- What it does: gives a walking robot's metal foot its grip on flat, dry indoor floors.
- The foot's underside is flat. Its outline is a heel arc of 38 mm radius and a toe arc of 52 mm radius, centres 196 mm apart, joined by tangents.
- A pocket 38 mm wide and 104 mm long opens in that underside, from 26 mm behind the heel arc's centre to 78 mm in front of it.
- Load: 690 N on one foot, from the robot's 65 kg and 2.5 kg in each hand, plus the shock of each step. The ankle balances the robot through this part, so it must not feel soft.
- It wears, and the lab will want to replace it.
- Ten a year.

Grip asks for rubber, and balance asks for little of it. The foot bears on about 20,000 mm2 outside its pocket, so one-legged standing presses with 690 / 20,000 = 0.035 MPa. At a stiffness of about 5 MPa, a 3 mm sheet then gives only some 0.02 mm, and the ankle does not have to work against a spongy layer.

The outline follows the foot's exactly, 286 mm long and 104 mm at its widest. The full width of the foot therefore counts for balance, and no lip stands out to catch. The sheet runs on across the pocket and closes it.

The piece is one flat shape with no holes, cut from sheet and glued on. It is the same for left and right, and a worn one can be peeled off.

The model, in CadQuery:

```python
"""Sole."""

import math
import cadquery as cq

SOLE_T = 3
HEEL, TOE = (38, 38), (-158, 52)  # centre and radius of each end of the foot


def polar(r, angle):
    return r * math.cos(math.radians(angle)), r * math.sin(math.radians(angle))


# the straight sides are tangent to both ends
tangent_angle = math.degrees(math.asin((TOE[1] - HEEL[1]) / (HEEL[0] - TOE[0])))
heel_x, heel_y = polar(HEEL[1], tangent_angle)
toe_x, toe_y = polar(TOE[1], tangent_angle)

sole = (
    cq.Workplane("XY")
    .moveTo(heel_x, HEEL[0] + heel_y)
    .threePointArc((0, HEEL[0] + HEEL[1]), (-heel_x, HEEL[0] + heel_y))
    .lineTo(-toe_x, TOE[0] + toe_y)
    .threePointArc((0, TOE[0] - TOE[1]), (toe_x, TOE[0] + toe_y))
    .close()
    .extrude(SOLE_T)
)

result = sole
```
